Design the front cover of a low driverless vehicle. It is also the bumper: it floats, and moves back 8 mm when it touches something. Z is from the floor; radii are about a point 115 behind the vehicle's middle.
- Ends at Y = ±330; overall front at radius 590.
- The chassis behind it: radius 561, Z 21 to 50 (to 34 within Y = ±205).
- Two pressure strips it must press within about 1 mm of travel: outer radius 586 at Z 21 to 26, and, on the upper one (Z 113 to 125), 578.4 at Z 115, leaning in to 577.1 at its top.
- A top cover's lip, radius 570 inside, at Z = 157.
- A laser scanner looks out at Z = 141 and needs the widest view we can give.
- Four 22 mm push buttons at the right, one 22 mm stop button at the left, and a light guide 10 thick at each end, Z 117 to 127.

The rear cover shall share the basic shape and needs a flat area of 100 x 40 around Z = 74. 200 a year of each.

Front and rear covers together make 400 a year, so I form both on one tool from ABS, 3 mm thick after forming, and let the router make the difference.

The section follows what lies behind. The lower lip is at radius 590 and the brow at about 582, so their inner faces stand about 1 mm off the two strips. Between them the band is sunk to 572. Its inside, at 569, keeps exactly the 8 mm of travel to the chassis, and the push buttons are sheltered behind the lip. The panel in the band is flat over about 264 x 45 and blends into the curve, so that the sheet isn't drawn over a sharp edge. It is there for the rear cover.

Cut-outs: a scanner slot from Z = 128 to 154, centred on the beam and more than 430 wide; five holes of 22.3, the buttons 28 apart; and a slot at each end with 0.4 of play over the light guide. The top edge at 161 slopes inward, under the top cover's lip.

The model, in build123d:

```python
"""Nose."""

import math
from functools import cache
from build123d import *

LENGTH = 950
SIDES = (1, -1)  # left, right
WALL, GAP = 3, 0.6
SKIN_Z, SEAM_Y = 15, 330
END_R = 590  # nose and tail in plan
END_X = LENGTH / 2 - END_R  # centre of the nose's arc
BAND_R, BROW_R = END_R - 18, END_R - 8  # the sunk band, and the band above it
PANEL_X, PANEL_Y, PANEL_Z, PANEL_H = 434, 134, 73, 52  # flat middle panel
PANEL_BLENDS = (4, 6)  # round its floor, and into the band
FASCIA_TOP = 161  # under the top cover
SLOT_Z, SLOT_Y = (128, 154), (216, 242)  # scanner slot: foot and head
LIP_Z = 157
LIP_R = END_R - 14
GUIDE_Z = (28, 127)
ARM_Y = 270
ARM_Z = 117
SLOT_PLAY = 0.4  # over a light guide in its slot
BUTTON_Y, BUTTON_PITCH, BUTTON_Z, PANEL_HOLE = -304, 28, 76, 22.3
STOP_Y, STOP_Z = 162, 80


def polar(r, angle, centre=(0, 0)):
    return centre[0] + r * math.cos(math.radians(angle)), centre[1] + r * math.sin(math.radians(angle))


def rounded_profile(points, inset=0):
    """A closed outline through (u, v) or (u, v, corner radius), set in by inset."""
    with BuildSketch() as sketch:
        with BuildLine():
            Polyline(*[p[:2] for p in points], close=True)
        make_face()
        for p in points:
            if len(p) > 2:
                fillet(sketch.vertices().sort_by_distance((p[0], p[1], 0))[0], p[2])
        if inset:
            offset(amount=-inset)
    face = sketch.sketch.face()
    return face if face.normal_at().Z > 0 else -face


def slab(x, y, z):
    return Solid.make_box(x[1] - x[0], y[1] - y[0], z[1] - z[0], Plane((x[0], y[0], z[0])))


def on_band(angle, z):
    """A place on the nose's sunk band, with Z pointing out and Y up."""
    out = polar(1, angle)
    return Plane((*polar(BAND_R, angle, (END_X, 0)), z), x_dir=(-out[1], out[0], 0), z_dir=(*out, 0)).location


BUTTON_PLACES = [on_band(math.degrees(math.asin(BUTTON_Y / BAND_R) + k * BUTTON_PITCH / BAND_R), BUTTON_Z) for k in range(4)]
STOP_PLACE = on_band(math.degrees(math.asin(STOP_Y / BAND_R)), STOP_Z)
FASCIA = [(350, -5), (END_R - 12, -5), (END_R + 2.1, 25, 10), (BAND_R, 42, 8), (BAND_R, 103, 4), (BROW_R + 1, 110, 8), (BROW_R - 2, 130, 60), (LIP_R - 6, LIP_Z - 0.5, 6), (LIP_R - 94, LIP_Z + 39.5), (350, LIP_Z + 39.5)]


def about_nose(points, inset, half_angle):
    """A section in radius and height, swept about the centre of the nose's arc."""
    section = Pos(END_X, 0, 0) * Rot(0, 0, -half_angle) * Plane.XZ.location * rounded_profile(points, inset)
    return Solid.revolve(section, 2 * half_angle, Axis((END_X, 0, 0), (0, 0, 1)))


@cache
def fascia_form(inset):
    """The form that nose and tail share."""
    with BuildPart() as panel:
        for x, ends, edges in ((PANEL_X - inset, 0.5 * inset, 0.85 * inset), (PANEL_X + 30, 23 + 1.27 * inset, 5 + 1.02 * inset)):
            with BuildSketch(Plane.YZ.offset(x)):
                with Locations((0, PANEL_Z)):
                    RectangleRounded(2 * (PANEL_Y + ends), PANEL_H + 2 * edges, 6 + edges)
        loft(ruled=True)
        fillet(panel.faces().sort_by(Axis.X)[0].edges(), PANEL_BLENDS[0] + inset)
    band = about_nose(FASCIA, inset, 44)
    with BuildPart() as form:
        add(band)
        add(panel.part, mode=Mode.SUBTRACT)
        fillet(new_edges(band, panel.part, combined=form.part), PANEL_BLENDS[1] - inset)
    return form.part


@cache
def fascia_shell():
    with BuildPart() as shell:
        add(fascia_form(0))
        add(slab((300, LENGTH), (GAP - SEAM_Y, SEAM_Y - GAP), (SKIN_Z, FASCIA_TOP)), mode=Mode.INTERSECT)
        add(fascia_form(WALL), mode=Mode.SUBTRACT)
        with Locations(STOP_PLACE):
            Cylinder(PANEL_HOLE / 2, 12, mode=Mode.SUBTRACT)  # 22 mm panel hole, IEC 60947
    return shell.part


def nose_windows():
    """The scanner slot and the two slots for the light guides, seen from ahead."""
    (low, high), (foot, head), top = SLOT_Z, SLOT_Y, GUIDE_Z[1] + SLOT_PLAY
    slot = rounded_profile([(-foot, low, 10), (foot, low, 10), (head + 4, high, 3), (-head - 4, high, 3)])
    return [slot, *(rounded_profile([(s * (ARM_Y - 2), ARM_Z, 2.5), (s * (SEAM_Y + 8), ARM_Z, 2.5), (s * (SEAM_Y + 8), top, 2.5), (s * (ARM_Y - 2), top, 2.5)]) for s in SIDES)]


windows = nose_windows()
with BuildPart() as nose:
    add(fascia_shell())
    with BuildSketch(Plane.YZ.offset(300)):
        add(windows)
    extrude(amount=200, mode=Mode.SUBTRACT)
    with Locations(*BUTTON_PLACES):
        Cylinder(PANEL_HOLE / 2, 12, mode=Mode.SUBTRACT)

result = nose.part
```
